A finger and thumb pull open the small wooden drawer of a coffee mill by this knob. It is fixed in a 6.0 mm hole that runs straight through the drawer's front and the tray wall glued behind it, 9 and 6 mm thick, and nothing may stand out inside the tray. In front of the drawer there is 30 mm of free room. The drawer slides wood on wood with about 1 N, somewhat more in damp weather, and has no catch. Expect dry kitchen air, oily fingers and 10,000 knobs a year.

The pull is light, so grip decides the shape. The cap is 16.4 mm across and the stem behind it narrows to 9 mm, which gives the fingertips a ledge of 3.7 mm to pull on. The knob stands 13.5 mm proud of the drawer.

It is one piece of beech with the grain along its axis, so that the thin tenon is strong. The tenon is 5.9 mm thick and 15 mm long. It leaves 0.1 mm for glue in the 6 mm hole and ends flush with the inside of the tray. Its end is chamfered by 0.5 mm to find the hole. A foot 10.4 mm across covers the hole's edge and stops the knob at the right depth.

An automatic lathe turns it from bar. The hollow behind the cap is an open curve that a round-nosed tool can reach. Varnish keeps finger grease out of the wood.

The part in OpenSCAD (millimetres):

```openscad
// Drawer knob.

$fn = 96;

GLUE = 0.1;
FRONT_T = 9;
TRAY_T = 6;
PULL_R = 8.2;
PULL_H = 13.5;
TENON_D = 6;
TENON_L = FRONT_T + TRAY_T;

TENON_R = (TENON_D - GLUE) / 2;

ARC_STEPS = 16;

// Centre of the circle through three points
function arc_centre(a, b, c) =
    let (d = 2 * (a.x * (b.y - c.y) + b.x * (c.y - a.y) + c.x * (a.y - b.y)))
    [
        (a * a * (b.y - c.y) + b * b * (c.y - a.y) + c * c * (a.y - b.y)) / d,
        (a * a * (c.x - b.x) + b * b * (a.x - c.x) + c * c * (b.x - a.x)) / d
    ];

// Points of the minor arc from a through b to c, without a itself
function arc(a, b, c) =
    let (
        m = arc_centre(a, b, c),
        u = a - m,
        v = c - m,
        sweep = atan2(u.x * v.y - u.y * v.x, u * v)
    )
    concat(
        [for (i = [1 : ARC_STEPS - 1])
            let (t = sweep * i / ARC_STEPS)
            m + [u.x * cos(t) - u.y * sin(t), u.x * sin(t) + u.y * cos(t)]],
        [c]
    );

module knob() {
    rotate_extrude()
        polygon(concat(
            [
                [0, -TENON_L],
                [TENON_R - 0.5, -TENON_L],
                [TENON_R, 0.5 - TENON_L],
                [TENON_R, 0],
                [5.2, 0]
            ],
            arc([5.2, 0], [4.7, 2.6], [4.5, 5.5]),
            arc([4.5, 5.5], [5.2, 6.9], [6.6, 7.5]),
            [
                [PULL_R, 7.8],
                [PULL_R, 9.6],
                [7.2, 9.8],
                [7.2, 10.4]
            ],
            arc([7.2, 10.4], [5.2, 12.4], [2.5, PULL_H]),
            [[0, PULL_H]]
        ));
}

knob();
```
